Sound passes from a gramophone's tone arm down into a duct below. This part bridges the space between the deck and the duct's roof. The datum is the centre of the roof's hole, on its upper surface.

1. The roof is 0.6 mm steel, sloping at 17°, with a 22 mm hole. The part is soldered to it.
2. The deck's underside is level, 46.4 mm above the datum, with a 20 mm hole on the same vertical axis.
3. A foam ring, 31 mm outside, 20 mm inside and 5 mm thick, is glued under the deck. The part must seal against it by sinking in about a third.
4. The deck is lowered from above and screwed down, and must lift off again.
5. The air path must not narrow below 20 mm.

No load but the foam's. Black finish, 10,000 a year.

A plain length of steel tube, 25 mm outside with a 1.2 mm wall, meets all of this with two saw cuts. The upper cut is square and the lower one is mitred at 17°, so the tube stands upright on the sloping roof with its whole rim touching for the solder.

The bore of 22.6 mm is a little wider than both holes, so the tube never narrows the path. Its rim falls between the foam's inner and outer edges, with 1.3 mm to spare inside and 3 mm outside, which allows for a deck set slightly off centre.

Length on the axis is 43 mm. The rim then stands 1.6 mm inside the foam's free thickness: 1.6 / 5 = 32%. The tube is painted black with the duct after soldering.

CAD program (CadQuery, mm):

```python
"""Horn throat. Z is the tube's axis; the centre of the roof's hole, on its upper surface, is at Z = 40.6, and the roof falls towards +X."""

from math import cos, radians, tan
import cadquery as cq

WIDTH = 290
DEPTH = 390
WALL = 10
IN_X = WIDTH / 2 - WALL
BOARD = 96
BOARD_T = 9
UNDER = BOARD - BOARD_T
HORN_T = 0.6
HORN_KNEE = -44
HORN_SLOPE = 17
HORN_TOP = UNDER - 1.2
ARM_AT = cq.Vector(109, 107, 0)
THROAT_TOP = UNDER - 3.4


def disc(d, t, bore=0):
    part = cq.Workplane("XY").circle(d / 2)
    if bore:
        part = part.circle(bore / 2)
    return part.extrude(t)


def roof_line(lift):
    return [
        (-IN_X, HORN_TOP + lift),
        (HORN_KNEE + 3, HORN_TOP + lift),
        (IN_X, HORN_TOP + lift - (IN_X - HORN_KNEE - 3) * tan(radians(HORN_SLOPE))),
    ]


def under_roof(lift=0):
    return (
        cq.Workplane("XZ")
        .polyline([(-IN_X, 0), (IN_X, 0), *roof_line(lift)[::-1]])
        .close()
        .extrude(DEPTH, both=True)
    )


result = disc(25, THROAT_TOP, 22.6).cut(
    under_roof(HORN_T / cos(radians(HORN_SLOPE))).translate(ARM_AT * -1)
)
```
